This panel closes the opening in the right side of a serving robot's skirt. It gets knocks from chairs and is wiped with a damp cloth.

- Datum: floor, under the robot's middle. x outward to the right, y backward, z up, in mm.
- Skirt: 3.5 thick, oval in plan. Its half width is 238 at z 180, 203 at z 340, 160 at z 610 and 137 at z 760. The opening runs from y −186 to 144 and z 186 to 759. The skirt's front and rear halves meet at y −20, and go on after the panel.
- A coloured stripe fills the opening's edge, 33 wide at the top and about 11 at the bottom. Its back lies 3.6 below the skirt's surface, on 0.2 tape.
- Frame, below: two 4 mm tabs, outer faces at x 196, with 8 mm holes at y −70 and 28, z 211.
- Frame, above: an M4 thread at x 121, y −20, z 742. Its height may be 2 off.
- 3,000 a year.

At 3,000 a year a mould pays, and ABS takes knocks and cleaning. The panel is drawn sideways, and everything on its back stands along that pull.

The middle is 3 mm thick and continues the skirt's surface. Round it runs a flange, sunk 3.8 mm. It carries the stripe, and reaches about 6 mm past the opening, behind the skirt's 3.5 mm wall. So the skirt holds the panel's edge, and no raw edge shows.

Two 7.5 mm pegs enter the lower tabs and fix the panel's position. The only screw sits at the top of the flange, where the stripe hides it. Its well and hole are drawn out by 2 mm up and down, so the upper thread may sit high or low without straining the panel.

Three level ribs, at z 330, 440 and 600, stiffen the tall wall. They are 1.8 mm thick at the root and run out into the wall at both ends.

The part in FreeCAD (millimetres):

```python
"""Right side panel. Here x runs to the robot's left, so the panel lies at negative x; y and z are as in the brief."""

import math
import FreeCAD as App
import Part
from FreeCAD import Vector


def between(rows, x):
    """The row at x, on smooth curves through the given rows."""
    def slope(k):
        a, b, c = rows[max(k - 1, 0)], rows[k], rows[min(k + 1, len(rows) - 1)]
        if a is b or b is c:
            return [(v - u) / (c[0] - a[0]) for u, v in zip(a, c)]
        h, g = b[0] - a[0], c[0] - b[0]
        return [((v - u) * g / h + (w - v) * h / g) / (h + g) for u, v, w in zip(a, b, c)]

    k = min(max(sum(r[0] <= x for r in rows) - 1, 0), len(rows) - 2)
    h = rows[k + 1][0] - rows[k][0]
    t = (x - rows[k][0]) / h
    return [(1 + 2 * t) * (1 - t) ** 2 * a + t * (1 - t) ** 2 * h * p + t * t * (3 - 2 * t) * b + t * t * (t - 1) * h * q
            for a, b, p, q in zip(rows[k], rows[k + 1], slope(k), slope(k + 1))]


def spot(form, z, turn, wall=0.0):
    """The point of a form at the height z, turned from +X toward +Y, wall below its surface."""
    def point(z, turn):
        _, half, front, back = between(form, z)
        c, s = math.cos(math.radians(turn)), math.sin(math.radians(turn))
        return Vector(half * c, SKIRT_MID + s * (back - SKIRT_MID if s > 0 else SKIRT_MID - front), z)

    here = point(z, turn)
    if not wall:
        return here
    inward = (point(z + 0.01, turn) - point(z - 0.01, turn)).cross(point(z, turn + 0.1) - point(z, turn - 0.1))
    return here + inward.normalize() * wall


def running(steps):
    """The running total of the steps, from zero."""
    run = [0.0]
    for step in steps:
        run.append(run[-1] + step)
    return run


def stations(form):
    """Places at even steps along a form's outline."""
    a, b = form[0][0], form[-1][0]
    fine = [a + (b - a) * (1 - math.cos(k * math.pi / 600)) / 2 for k in range(601)]
    outline = [between(form, z) for z in fine]
    run = running(math.dist(p, q) for p, q in zip(outline, outline[1:]))
    rows = list(zip(run, fine))
    return [between(rows, run[-1] * k / (STATIONS - 1))[1] for k in range(STATIONS)]


def spline(points, first, last):
    """A smooth curve through points at even parameters, with the given derivatives at its ends."""
    n = len(points) - 1
    weights, rests = [0.0], [first]
    for k in range(1, n):
        weight = 1 / (4 - weights[-1])
        rests.append(((points[k + 1] - points[k - 1]) * 3 - rests[-1]) * weight)
        weights.append(weight)
    slopes = [last]
    for weight, rest in zip(reversed(weights), reversed(rests)):
        slopes.append(rest - slopes[-1] * weight)
    slopes = slopes[::-1]

    after = [p + m * (1 / 3) for p, m in zip(points, slopes)]
    before = [p - m * (1 / 3) for p, m in zip(points, slopes)]
    poles = [points[0], after[0]] + [after[k] * 2 - before[k + 1] for k in range(1, n)] + [before[-1], points[-1]]
    curve = Part.BSplineCurve()
    curve.buildFromPolesMultsKnots(poles, [4] + [1] * (n - 1) + [4], [float(k) for k in range(n + 1)], False, 3)
    return curve.toShape()


def skin(form, wall=0.0, start=-90):
    """The half of a form that begins at the turn start, as a solid, wall below its surface.
    A body inside the surface runs a little past the open faces, so that a shell is the one less the other."""
    places, wires = stations(form), []
    turns = [start + k * 12 for k in range(16)]
    for k, z in enumerate(places):
        points = [spot(form, z, t, wall) for t in turns]
        if k in (0, len(places) - 1):
            level = z + (-1 if k == 0 else 1) * wall / 4
            points = [Vector(p.x, p.y, level) for p in points]
        first = (spot(form, z, turns[0] + 1) - spot(form, z, turns[0])).normalize()
        last = (spot(form, z, turns[-1]) - spot(form, z, turns[-1] - 1)).normalize()
        points[0] = points[0] - first * min(wall / 8, 0.4)
        points[-1] = points[-1] + last * min(wall / 8, 0.4)
        first = first * (points[1] - points[0]).Length
        last = last * (points[-1] - points[-2]).Length
        wires.append(Part.Wire([spline(points, first, last), Part.makeLine(points[-1], points[0])]))
    return Part.makeLoft(wires, True, False, False, 8)


def grown(points, by):
    """A closed, anticlockwise outline, moved outward."""
    points = [Vector(x, y, 0) for x, y in points]
    moved = []
    for a, b, c in zip(points[-1:] + points[:-1], points, points[1:] + points[:1]):
        w = (c - b).normalize() + (b - a).normalize()
        moved.append(b + Vector(w.y, -w.x, 0).normalize() * by)
    return moved


def paces(points):
    """Parameters for a closed spline through the points."""
    return running(math.dist(a, b) ** 0.8 for a, b in zip(points, points[1:] + points[:1]))


def prism(points, low, high, by, draft):
    """A smooth outline in y and z, grown by a margin, from x = low to high. It widens on the way."""
    def outline(x, margin):
        curve = Part.BSplineCurve()
        curve.interpolate(Points=[Vector(x, p.x, p.y) for p in grown(points, margin)], PeriodicFlag=True, Parameters=paces(points))
        return Part.Wire([curve.toShape()])

    return Part.makeLoft([outline(low, by), outline(high, by + abs(high - low) * math.tan(math.radians(draft)))], True, True, False, 8)


def oblong(at, d, length, draft=0.0):
    """A level post or hole along x that is drawn out up and down by the skirt's play. With draft it widens on the way."""
    near, far, play = d / 2, d / 2 + length * math.tan(math.radians(draft)), SKIRT_PLAY
    half = Part.Face(Part.makePolygon([Vector(0, 0, play), Vector(length, 0, play), Vector(length, far, play), Vector(0, near, play), Vector(0, 0, play)]))
    upper = half.revolve(Vector(0, 0, play), Vector(1, 0, 0), 180)
    lower = upper.rotated(Vector(0, 0, 0), Vector(1, 0, 0), 180)
    middle = Part.Face(Part.makePolygon([Vector(0, -near, -play), Vector(length, -far, -play), Vector(length, far, -play), Vector(0, near, -play), Vector(0, -near, -play)]))
    return middle.extrude(Vector(0, 0, 2 * play)).fuse([upper, lower]).removeSplitter().translated(at)


def well(at, length):
    """A screw well whose floor bears at a point: its outside, its inside and the screw's hole."""
    floor = at + Vector(WELL_FLOOR, 0, 0)
    return oblong(at, WELL_D + 2 * WELL_WALL, length, 1), oblong(floor, WELL_D, length, 1), oblong(at - Vector(1, 0, 0), M4_CLEAR, WELL_FLOOR + 2)


def pilot(at, d, room):
    """The pilot hole of a boss, cored with draft to just short of the wall at the far end of the room."""
    reach = Part.makeLine(at, at + Vector(300, 0, 0)).common(room).Length
    length, r = round(reach - 0.5), (d + 0.1) / 2
    return Part.makeCone(r, r - length * math.tan(math.radians(0.55)), length, at, Vector(1, 0, 0))


def peg(at, room):
    """A boss that stands on a tab at a point, with a spigot through the tab's hole; and its core."""
    tip = Vector(-PEG_LONG, PEG_D / 2, 0)
    side = Vector(PEG_LONG, 0.1, 0).normalize()
    profile = [Vector(-PEG_LONG, 0, 0), Vector(45, 0, 0), Vector(45, PEG_BOSS / 2 + 0.7, 0), Vector(0, PEG_BOSS / 2, 0),
               Vector(0, PEG_D / 2 + 0.1, 0), tip + side * 0.5, tip - Vector(0, 0.5, 0)]
    boss = Part.Face(Part.makePolygon(profile + profile[:1])).revolve(Vector(0, 0, 0), Vector(1, 0, 0), 360)
    return boss.translated(at), pilot(at - Vector(PEG_LONG, 0, 0), PEG_CORE, room)


def hoop_rib(form, z, spread, wall):
    """A level rib in an upright shell. It stands along the mould's pull, which points along x, and runs out into the wall at both ends."""
    sections = []
    for k, share in enumerate((0.05, 0.75, 1, 1, 1, 0.75, 0.05)):
        p, high = spot(form, z, spread * (k / 3 - 1), wall / 2), share * RIB_HIGH
        thin = RIB_THICK - 2 * high * math.tan(math.radians(1))
        corners = [Vector(p.x - h, p.y, z + t / 2) for h, t in ((0, -RIB_THICK), (high, -thin), (high, thin), (0, RIB_THICK))]
        sections.append(Part.makePolygon(corners + corners[:1]))
    return Part.makeLoft(sections, True, False, False, 8)


WALL = 3
SEAM = 0.4
WELL_D, WELL_WALL, WELL_FLOOR = 9.5, 2, 2.5
RIB_HIGH = 14
RIB_THICK = 1.8
SKIRT_RIBS = (330, 440, 600)
PEG_D = 7.5
PEG_LONG = 7
PEG_BOSS = 10
PEG_CORE = 4.5
SKIRT_PLAY = 2
M4_CLEAR = 4.5
SKIRT_MID = -20
# Rows: (z, half width, front y, back y), with the widest line at y = SKIRT_MID
SKIRT = [(62, 261, -275, 277), (100, 256, -274, 267), (140, 248, -272, 251), (180, 238, -269, 232), (230, 226, -265, 211),
         (340, 203, -253, 175), (470, 181, -234, 147), (610, 160, -207, 131), (700, 148, -186, 126), (760, 137, -163, 121),
         (795, 124, -141, 117), (822, 108, -114, 113)]
STATIONS = 28
STRIPE_OUTER = [(-20, 759), (-52, 749), (-78, 727), (-102, 695), (-123, 651), (-141, 592), (-159, 505), (-174, 412), (-183, 333), (-186, 267), (-182, 230), (-171, 207), (-153, 195),
                (-120, 190), (-70, 188), (-20, 186), (40, 188), (95, 191), (125, 198), (142, 218), (144, 255), (136, 310), (118, 420), (103, 540), (90, 640), (76, 696), (50, 731), (14, 750)]
STRIPE_INNER = [(-20, 726), (-48, 717), (-76, 697), (-100, 663), (-121, 615), (-140, 544), (-158, 452), (-171, 359), (-176, 288), (-172, 241), (-163, 217), (-147, 206),
                (-115, 201), (-70, 199), (-20, 197), (40, 199), (92, 202), (119, 208), (133, 225), (134, 258), (126, 310), (108, 420), (91, 540), (75, 630), (58, 678), (34, 705), (7, 720)]
PANEL_FLANGE, STRIPE_DEEP = 6, 3.8
HEAVY = 8
DECK = 4
PLATE_Z = 67
PILLAR = 150
PLATE_TOP = PLATE_Z + HEAVY
MIDDLE_Z = PLATE_TOP + PILLAR
TAB_DROP = 14
MIDDLE_DECK = [(70, -217), (188, -105), (188, 55), (105, 175)]
SKIRT_RING = [(80, -130), (113, -85), (113, 25), (64, 98)]
MIDDLE_TAB_Z = MIDDLE_Z - TAB_DROP
TAB_REACH = 2 * DECK
PANEL_PEGS = [Vector(MIDDLE_DECK[1][0] + TAB_REACH, y, MIDDLE_TAB_Z) for y in (-70, 28)]
PANEL_WELL = Vector(SKIRT_RING[1][0] + TAB_REACH, SKIRT_MID, 742)
LEFT_HALF = -90


def stripe_cut(outline, margin, draft):
    """An outline of the side stripe, drawn out through the skirt's left side."""
    low, high = (80, 270) if draft > 0 else (270, 80)
    return prism(outline, low, high, margin - 1.5, abs(draft))


def make_side_panel_left():
    """The panel in the skirt's side, on two pegs and a screw under the stripe. Its sunken flange carries the stripe, and is held behind the skirt."""
    room = skin(SKIRT, WALL, LEFT_HALF)
    outside, inside, hole = well(PANEL_WELL, 30)
    pegs, cores = zip(*(peg(at, room) for at in PANEL_PEGS))
    ribs = [hoop_rib(SKIRT, z, 28, WALL) for z in SKIRT_RIBS]
    raised = skin(SKIRT, 0, LEFT_HALF).common(stripe_cut(STRIPE_INNER, -SEAM, -1))
    flange = skin(SKIRT, STRIPE_DEEP, LEFT_HALF).common(stripe_cut(STRIPE_OUTER, PANEL_FLANGE, 1))
    hollow = skin(SKIRT, STRIPE_DEEP + WALL, LEFT_HALF).fuse(room.common(stripe_cut(STRIPE_INNER, -SEAM - WALL, -1)))
    hollow = hollow.cut([outside, *pegs, *ribs])
    panel = flange.fuse(raised).cut(hollow)
    return panel.cut([inside, hole, *cores]).removeSplitter()


piece = make_side_panel_left()

result = piece.mirror(Vector(0, 0, 0), Vector(1, 0, 0))
Part.show(result)
```
